Two of these nuts lock the tilt of a dividing head, and an operator slackens and tightens them many times a day with a spanner, so 800 a year are wanted. Each runs on an M10 × 1.5 bolt that ends 11.5 mm above a 20 mm steel washer with a 10.5 mm hole, the washer lying in a shallow 21 mm round recess. At 45 N m the nut must pull 22.5 kN, among coolant and swarf.

Constant use wears the thread and the corners, so this is a tall nut in C45, turned from hexagon bar and blackened.

It is 12 mm high. That covers the bolt's end by 0.5 mm and uses all the thread that stands above the washer, about seven turns. The hexagon is 16 mm across flats, for an ordinary spanner. Its corners measure 18.5 mm, so they stay on the 20 mm washer.

The face bears on about 135 mm² of washer, so the pressure is 22,500/135 = 167 MPa, which steel on steel carries. Only the top corners are chamfered; the underside keeps its full bearing width.

The part in OpenSCAD (millimetres):

```openscad
// Clamp nut.

$fn = 96;

CLAMP_NUT_AF = 16;
CLAMP_NUT_H = 12;
BOLT_D = 10;

NUT_CORNER = CLAMP_NUT_AF / 2 / cos(30);
NUT_CROWN = [[NUT_CORNER + 0.2, CLAMP_NUT_H - 1], [CLAMP_NUT_AF / 2 - 0.3, CLAMP_NUT_H]];

eps = 0.01;

module crown() {
    rotate_extrude()
        polygon(concat([[0, 0], [NUT_CROWN[0][0], 0]], NUT_CROWN, [[0, CLAMP_NUT_H]]));
}

module nut() {
    difference() {
        intersection() {
            cylinder(r = NUT_CORNER, h = CLAMP_NUT_H, $fn = 6);
            crown();
        }
        translate([0, 0, -eps])
            cylinder(d = BOLT_D, h = CLAMP_NUT_H + 2 * eps);
    }
}

nut();
```
